Behind a torch's flame tube, this holder lines up the gas jet with the mixing tube, lets air in and carries the flame tube. Distances run along the burner's axis from the flame tube's rear end; plus is backwards.

- Jet holder: 7.88 mm spigot from +20 to +27, with a locking groove 3 mm wide and 7.1 mm across at +23.5, for an M2.5 × 5 lock screw from above. The jet's tip is at +16.
- Mixing tube: 8 mm outside, 7 mm bore, rear end at −1.5.
- Flame tube: 19 mm bore, with an M2.5 screw from below at −4.4.
- Housing halves: they close from both sides at 0 to +2.6 and must stop the burner turning. A lug at the middle of each side, 6.4 mm wide, reaches into the flame tube to −2.5, and the holder must clear it.
- Electrode sleeve: 3 mm across, 6.9 mm off the axis, 35° from the top (to the right, seen from behind), rear end at +2.6.
- Air: at least 1.2 times the mixing bore's area.
- The flame tube's end, at −74.5, bears 50 N downwards.
- 300,000 a year.

If the jet points off the tube's axis it draws air badly. So one reamed bore, 7.92 mm, runs right through and takes both the jet holder's spigot and the mixing tube. The tube presses in by 0.08 mm over 6.5 mm of length.

Zinc die casting suits the mix of sleeve, drum and fins; it is cored from both ends, then drilled, reamed and tapped in a jig.

One 6.5 mm hole, drilled straight across at +12.5, makes two air ports. They total 66 mm², 1.7 times the mixing bore, and lie just ahead of the jet's tip.

The drum is 18.9 mm across and lies just behind the flame tube's end. Its flats, 15.6 mm apart, give the housing something to hold. Three fins run 8 mm forward, a close slide in the flame tube's bore, and support it against tipping with little metal. The lowest is 5.4 mm wide and takes the tube's screw. A rib along the top adds thread for the lock screw.

CAD program (CadQuery, mm):

```python
"""Burner holder. One reamed bore takes the mixing tube and the jet holder, so that the jet blows along the tube's axis."""

from math import radians, tan
import cadquery as cq

RIB_DRAFT = 0.7
POINT = 1 / tan(radians(59))  # height of a drill's point over its radius
TUBE_SCREW = (2.5, 4, 5, 2.1)
LOCK_SCREW = (2.5, 5, 5, 2.1)
TUBE_SCREW_U = -4.4
HEX_U = 27
LOCK_U = 23.5
LOCK_RIB_TOP = 8.2
DRUM_D, DRUM_AF, DRUM_FRONT, DRUM_REAR = 18.9, 15.6, -8, 2.6  # the shells' lugs lie on its flats and keep the burner from turning
SOCKET_D, SLEEVE_D, PORT_U, PORT_D = 10.2, 11.2, 12.5, 6.5
MIX_D = 8
MIX_GRIP = 0.08
HOLDER_BORE = MIX_D - MIX_GRIP
ELECTRODE_R = 6.9
ELECTRODE_ANGLE = -35
CERAMIC_D = 3
ELECTRODE_HOLE = CERAMIC_D + 0.1


def round_body(*points):
    """A solid of revolution through (station, radius) points; the outline closes along the axis."""
    points = [(points[0][0], 0), *points, (points[-1][0], 0)]
    return (
        cq.Workplane("XZ")
        .polyline(list(dict.fromkeys(points)))
        .close()
        .revolve(360, (0, 0, 0), (1, 0, 0))
    )


def holder_casting():
    """Sleeve, drum and three fins that carry the tube."""
    body = round_body(
        (DRUM_FRONT, SOCKET_D / 2),
        (0, SOCKET_D / 2 + 0.15),
        (0, DRUM_D / 2),
        (DRUM_REAR, DRUM_D / 2),
        (DRUM_REAR, SLEEVE_D / 2 + 0.3),
        (HEX_U, SLEEVE_D / 2),
    ).intersect(cq.Workplane("XY").box(3 * HEX_U, DRUM_AF, 2 * DRUM_D))

    fins = (
        cq.Workplane("YZ")
        .pushPoints([(0, -DRUM_D / 2)])
        .rect(2 * TUBE_SCREW[0] + 0.4, DRUM_D / 2)
        .polarArray(DRUM_D / 2, 30, 120, 2)
        .rect(DRUM_D / 2, 2.2)
        .extrude(DRUM_FRONT, taper=RIB_DRAFT)
    )
    envelope = cq.Workplane("YZ").circle(DRUM_D / 2).extrude(DRUM_FRONT, taper=RIB_DRAFT)

    # rib for the lock screw
    rib = (
        cq.Workplane("YZ", origin=(DRUM_REAR, 0, LOCK_RIB_TOP - 2))
        .sketch()
        .rect(2 * LOCK_SCREW[0] + 0.4, 4)
        .vertices()
        .fillet(0.8)
        .finalize()
        .extrude(HEX_U - DRUM_REAR, taper=RIB_DRAFT)
    )

    body = body.union(fins.intersect(envelope)).union(rib)
    drum_rear = body.faces("+X").filter(lambda f: abs(f.Center().x - DRUM_REAR) < 0.01).val()
    return body.newObject(drum_rear.innerWires()[0].Edges()).fillet(0.4)


bore = HOLDER_BORE / 2
port = cq.Workplane("XZ").center(PORT_U, 0).circle(PORT_D / 2).extrude(DRUM_D, both=True)
lock_hole = cq.Workplane("XY").center(LOCK_U, 0).circle(LOCK_SCREW[0] / 2).extrude(DRUM_D)
tube_hole = cq.Workplane("XY").center(TUBE_SCREW_U, 0).circle(TUBE_SCREW[0] / 2).extrude(-DRUM_D)
electrode_hole = (
    round_body(
        (0, ELECTRODE_HOLE / 2),
        (DRUM_REAR, ELECTRODE_HOLE / 2),
        (DRUM_REAR + POINT * ELECTRODE_HOLE / 2, 0),
    )
    .translate((0, 0, ELECTRODE_R))
    .rotate((0, 0, 0), (1, 0, 0), ELECTRODE_ANGLE)
)

result = (
    holder_casting()
    .cut(round_body((DRUM_FRONT, bore + 0.3), (DRUM_FRONT + 0.3, bore), (HEX_U, bore)))
    .cut(port)
    .cut(lock_hole)
    .cut(tube_hole)
    .cut(electrode_hole)
)
```
